On a buoy, three flat arms of stainless 316, 100 mm wide and 9.5 mm thick, reach out from a steel well to the feet of a mast. A rib under each must stiffen it. Measured from the corner where the arm's underside meets the well, the mast's foot stands 618 mm out and pushes up or down with 500 N. The rib hangs in a channel in a plastic float, 62 mm deep, 46 mm wide at its floor with corners of 20 mm radius, and ending 629 mm out. It must not touch the float, which shifts by a few millimetres. The channel is wet. Ninety ribs are made a year.

500 N at 618 mm bends the arm with 309 N m at the well. Alone, the 100 × 9.53 mm arm would see 204 MPa, which is about the yield of 316. The missing depth has to come from below.

A plate on edge, 55 mm deep and 7.94 mm thick, raises the section modulus from 1,510 to about 8,600 mm³ and brings the stress to 36 MPa. It leaves 7 mm to the channel's floor and, beside its lower edge, about 15 mm on each side.

The bending moment fades toward the foot, so the last 300 mm taper from 55 to 20 mm. The rib runs the full 618 mm, so the load enters it directly under the foot. Its inner top corner is cut off by 12 mm to pass the weld between arm and well. It is laser-cut from 316, like the parts it is welded to.

The part in build123d (millimetres):

```python
"""Arm rib. The origin is where the arm's underside meets the well; x runs out along the arm, and y runs down."""

from math import radians, tan
from build123d import *

def tand(angle):
    return tan(radians(angle))


SHELL = 3.42
PLATE = 7.94
THICK_PLATE = 9.53
TOP_Z = 1110
WELL_BORE_R = 200
WELL_R = WELL_BORE_R + SHELL
RIB_H, RIB_TIP_H, RIB_TAPER = 55, 20, 300  # under each arm: it takes the mast's pull to the well
DECK_Z = TOP_Z + THICK_PLATE
LEAN = 23.3
KNEE_R = 170
KNEE_Z = 2687
POST_H = 43
ISOLATOR_T = 2
FOOT_Z = DECK_Z + POST_H + ISOLATOR_T
MAST_RISE = KNEE_Z - FOOT_Z - THICK_PLATE
FOOT_AT = KNEE_R + MAST_RISE * tand(LEAN)

length = FOOT_AT - WELL_R
with BuildPart() as part:
    with BuildSketch():
        Polygon((12, 0), (length, 0), (length, RIB_TIP_H), (length - RIB_TAPER, RIB_H), (0, RIB_H), (0, 12), align=None)
    extrude(amount=PLATE)

result = part.part
```
